This part closes the lower end of a wall-mounted electrical box. The installer takes it out to punch conduit holes, then puts it back.

Measure from the box's outer end face inward, and from the outside of its back forward.

- The box is a channel of 1.5 mm sheet, 508 wide and 146 deep outside, with front lips turned in 19 mm at both sides.
- Each side of the channel has two 5.4 mm holes for 10-32 thread-rolling screws, 12 from the end face, 32 and 114 from the back.
- The front must finish level with the lips. While the front cover is being fitted, it hangs on this wall's front edge, 19 from the end face, over 50 mm at mid-width: 10 kg.
- No conduit openings are made at the factory.
- Indoor use, UL 50. 4,000 a year.

The wall has to come out with a screwdriver and leave a flat field for punching, so it is a shallow tray that slides into the channel. Galvanised sheet, 1.5 mm thick, is punched on a turret and bent on four sides. At 4,000 a year a dedicated die isn't worth buying.

The side and back flanges are 22 mm high, which puts the screws, 12 mm in, on flat metal. Sheet of 1.5 mm holds under two threads of a 10-32 screw, so each hole has a collar drawn 1.3 mm inward: 2.8 mm of thread, or 3.5 turns.

The front flange ends in an edge 19 mm from the end face, which carries the hanging cover. It is 469 mm wide and fits between the channel's lips with 0.5 mm at each end. Flat ears beside it run on behind the lips, 0.2 mm short of them.

The model, in CadQuery:

```python
"""Bottom end wall."""

import cadquery as cq

PILOT_10 = 4.4
COLLAR_H = 1.3
BOX_W = 508
BOX_D = 146
BOX_T = 1.5
BOX_LIP = 19
END_FLANGE = 22
CORNER_SCREW_IN, CORNER_SCREW_ZS = 12, (32, 114)


def block(x0, x1, y0, y1, z0, z1):
    return cq.Workplane("XY", origin=(x0, y0, z0)).box(x1 - x0, y1 - y0, z1 - z0, centered=False)


END_WEB, END_LIP, END_RELIEF = BOX_W / 2 - 4 * BOX_T, BOX_W / 2 - BOX_LIP - 0.5, 4 * BOX_T
END_EAR = BOX_D - BOX_T - 0.2

t, middle, inside = BOX_T, BOX_D / 2, BOX_W / 2 - 2 * BOX_T
screws = [(y, CORNER_SCREW_IN) for y in CORNER_SCREW_ZS]

# Web with a flange at each side, bent at an inner radius of t
outside = inside + t
across = (
    block(-outside, outside, END_RELIEF, BOX_D - END_RELIEF, 0, END_FLANGE)
    .edges("|Y and <Z").fillet(2 * t)
    .cut(
        block(-inside, inside, END_RELIEF, BOX_D - END_RELIEF, t, END_FLANGE)
        .edges("|Y and <Z").fillet(t)
    )
)

# Flange along the low y edge
flange = (
    block(-END_WEB, END_WEB, t, middle, 0, END_FLANGE)
    .edges("|X and <Y and <Z").fillet(2 * t)
    .cut(
        block(-END_WEB, END_WEB, 2 * t, middle, t, END_FLANGE)
        .edges("|X and <Y and <Z").fillet(t)
    )
)

# Lip along the high y edge
lip = (
    block(-END_LIP, END_LIP, middle, BOX_D, 0, BOX_LIP)
    .edges("|X and >Y and <Z").fillet(2 * t)
    .cut(
        block(-END_LIP, END_LIP, middle, BOX_D - t, t, BOX_LIP)
        .edges("|X and >Y and <Z").fillet(t)
    )
)

end = across.union(flange).union(lip)

# Ears beside the lip, and collars for the corner screws
ear = block(END_LIP + t, END_WEB, middle, END_EAR, 0, t)
end = end.union(ear).union(ear.mirror("YZ"))
for s in (-1, 1):
    collars = (
        cq.Workplane("YZ", origin=(s * inside, 0, 0))
        .pushPoints(screws)
        .circle((PILOT_10 + t) / 2)
        .extrude(-s * COLLAR_H)
    )
    end = end.union(collars)

pilots = cq.Workplane("YZ").pushPoints(screws).circle(PILOT_10 / 2).extrude(BOX_W, both=True)

result = end.cut(pilots)
```
